This flange is the room-temperature end of a cryopump's cold cylinder; 400 a year. It parts helium, at up to 26 bar, from vacuum and air. Heights count from its lower joint face.

- Below: the vessel's flange, 130 mm outside, 90 mm bore, with its own 96 x 3 O-ring. Four M5 screws come up through it at -10, 80, 170 and 260°.
- Cylinder: stainless tube, 60 mm outside, 58 mm bore, ending at +5 mm. The joint must be helium-tight.
- Above: the drive housing, 130 mm, with a flat face and an 83.94 mm spigot 3 mm long. A second 96 x 3 O-ring is held on your side. Six M5 screws come down at -20, 11, 70, 101, 250 and 281°; two go up into the housing at 160 and 191°, their heads in 9.5 mm holes through the vessel's flange.

All screws lie on 118 mm. A displacer with a 58.4 mm seal is lowered in from above. It rises to +9 mm and needs 1 mm to the spigot. Helium enters through the spigot's underside, up to 40.5 mm off the axis.

The displacer's top position sets the thickness: 9 mm, 1 mm of clearance and the 3 mm spigot make 13 mm.

I use 304, which brazes to the tube in vacuum. A laser-cut ring is turned; groove and holes are milled. A 60.1 mm socket holds the tube over 8 mm, 3 mm of it in a lower spigot of 89.8 mm that centres the head in the vessel.

Above the tube a cone opens from 58 to 60 mm and guides the 58.4 mm seal in. Then comes an 84 mm recess, 5 mm deep. The housing's spigot fills 3 mm, and the other 2 mm lets helium cross from its ports to the cylinder.

The groove runs from 96 to 104.1 mm, 2.25 mm deep, for 25% squeeze. At 26 bar the housing is pushed off with 2.6 x 8,510 = 22 kN, or 2.8 kN for each of its eight screws.

Ten holes are tapped M5 right through. The two for screws going up into the housing are plain, 5.5 mm.

The model, in build123d:

```python
"""Warm flange."""

from collections import namedtuple
from math import cos, radians, sin
from build123d import *

HEAD_RING = (96, 3)
HEAD_D = 130
HEAD_PCD = 118
WARM_T = 13
CYLINDER_SCREWS, FOOT_SCREWS, UNDER_SCREWS = (-10, 80, 170, 260), (-20, 11, 70, 101, 250, 281), (160, 191)
BORE_1 = 58
TUBE_WALL = 1
BRAZE_GAP = 0.1
STATION_1_D = 86
TUBE_1_SOCKET = 5
SPIGOT_D = 84
FOOT_SPIGOT = 3
Holes = namedtuple("Holes", "at way d depth pitch kind", defaults=(0, "through"))
DOWN = (0, 0, -1)


def polar(r, angle, z=0):
    return r * cos(radians(angle)), r * sin(radians(angle)), z


def on_circle(pcd, angles, z=0):
    return [polar(pcd / 2, a, z) for a in angles]


WARM_HOLES = [Holes(on_circle(HEAD_PCD, FOOT_SCREWS + CYLINDER_SCREWS, WARM_T), DOWN, 5, WARM_T, 0.8),
              Holes(on_circle(HEAD_PCD, UNDER_SCREWS, WARM_T), DOWN, 5.5, WARM_T)]
STANDING = (Align.CENTER, Align.CENTER, Align.MIN)
CUT = Mode.SUBTRACT


def disc(d, z0, z1, at=(0, 0), mode=Mode.ADD):
    with Locations((at[0], at[1], z0)):
        Cylinder(d / 2, z1 - z0, align=STANDING, mode=mode)


def bore(d, z0, z1, at=(0, 0)):
    disc(d, z0, z1, at, CUT)


def turned(*outline, mode=Mode.ADD):
    with BuildSketch(Plane.XZ) as section:
        Polygon(*outline, align=None)
    revolve(section.sketch, Axis.Z, mode=mode)


def groove(d0, d1, z0, z1):
    turned((d0 / 2, z0), (d1 / 2, z0), (d1 / 2, z1), (d0 / 2, z1), mode=CUT)


def face_gland(ring):
    """Inner diameter, outer diameter and depth of the groove for a face O-ring, squeezed 25%."""
    return ring[0], ring[0] + 2.7 * ring[1], 0.75 * ring[1]


def face_groove(ring, z):
    inner, outer, depth = face_gland(ring)
    groove(inner, outer, z - depth, z + depth)


def lead_in(d, z, length, flare=0.6):
    """A cone at the mouth z of a bore, over which a seal slides in."""
    turned((0, z), (d / 2 + flare, z), (d / 2, z + length), (0, z + length), mode=CUT)


def drill(*groups):
    for h in groups:
        with Locations(*[Plane(mouth, z_dir=h.way) for mouth in h.at]):
            Cylinder(h.d / 2, h.depth, align=STANDING, mode=CUT)
            if h.pitch and h.kind == "blind":
                Cylinder((h.d - h.pitch) / 2, h.depth + 2 * h.pitch, align=STANDING, mode=CUT)
            if h.kind == "reamed":
                Cylinder(h.d / 2 - 0.1, h.depth + 1, align=STANDING, mode=CUT)
            if h.kind == "pointed":
                with Locations((0, 0, h.depth)):
                    Cone(h.d / 2, 0, 0.3 * h.d, align=STANDING, mode=CUT)


floor = WARM_T - FOOT_SPIGOT - 2
with BuildPart() as p:
    disc(HEAD_D, 0, WARM_T)
    chamfer(p.edges().filter_by(GeomType.CIRCLE), 0.5)
    disc(STATION_1_D + 4 - 0.2, -3, 0)  # centres in the vessel's flange
    bore(BORE_1 + 2 * TUBE_WALL + BRAZE_GAP, -3, TUBE_1_SOCKET)
    lead_in(BORE_1, floor, TUBE_1_SOCKET - floor, 1)
    bore(SPIGOT_D, floor, WARM_T)
    face_groove(HEAD_RING, WARM_T)
    drill(*WARM_HOLES)

result = p.part
```
